Behind a cabinet door's sheet, two upright members stiffen its sides. Design the level member that joins them at the top and at the bottom and carries the door's gasket there.

The uprights' facing sides are 542 mm apart. With the door shut, the frame lies 23 mm behind the back of the sheet. The gasket is a self-adhesive strip, 11 mm wide and 12 mm thick, and seals when squeezed to 8 mm. Allow 60 N for its push, spread over the length; the member should give less than 0.5 mm, so that the squeeze stays even. At the top, the steel bracket of the door's stay is fixed to its underside.

The door's sheet is 2 mm steel. Each door takes two, so 300 a year.

The depth follows from the gap: 23 mm less 8 mm of squeezed gasket leaves 15 mm. A square tube of 15 x 15 x 1.5 mm fills it exactly, is sold as stock, and only needs sawing to 542 mm with square ends that butt against the uprights.

Its corners have a radius of 2 mm, which leaves a flat of 11 mm, just the gasket's width.

As a beam it has (15⁴ - 12⁴) / 12 = 2,490 mm⁴ with sharp corners, and 2,330 mm⁴ with its rounded ones. Under 60 N spread along it, it gives 5 x 60 x 542³ / (384 x 210,000 x 2,330) = 0.25 mm, even without help from the door's sheet. That is little against the gasket's 4 mm of squeeze.

S235 welds readily to the sheet and to the stay's bracket, and the powder coat goes on after welding.

The model, in build123d:

```python
"""Door rail, drawn standing: its length runs along z, with the origin at its middle."""

from build123d import *

DOOR_TUBE, DOOR_TUBE_WALL, DOOR_TUBE_R = 15, 1.5, 2
STILE_X = (-285.5, 271.5)
DOOR_RAIL_L = STILE_X[1] - STILE_X[0] - DOOR_TUBE
CUT = Mode.SUBTRACT
CENTRE = ((0, 0),)


def span(size, middle=0):
    return middle - size / 2, middle + size / 2


def pad(w, h, r, z, at=CENTRE, mode=Mode.ADD):
    """Rounded rectangles, extruded between the heights z."""
    with BuildSketch(Plane.XY.offset(min(z))) as outline:
        with Locations(*at):
            RectangleRounded(w, h, r)
    extrude(outline.sketch, amount=abs(z[1] - z[0]), mode=mode)


length = DOOR_RAIL_L

with BuildPart() as part:
    pad(DOOR_TUBE, DOOR_TUBE, DOOR_TUBE_R, span(length))
    pad(DOOR_TUBE - 2 * DOOR_TUBE_WALL, DOOR_TUBE - 2 * DOOR_TUBE_WALL, DOOR_TUBE_R - DOOR_TUBE_WALL, span(length), mode=CUT)

result = part.part
```
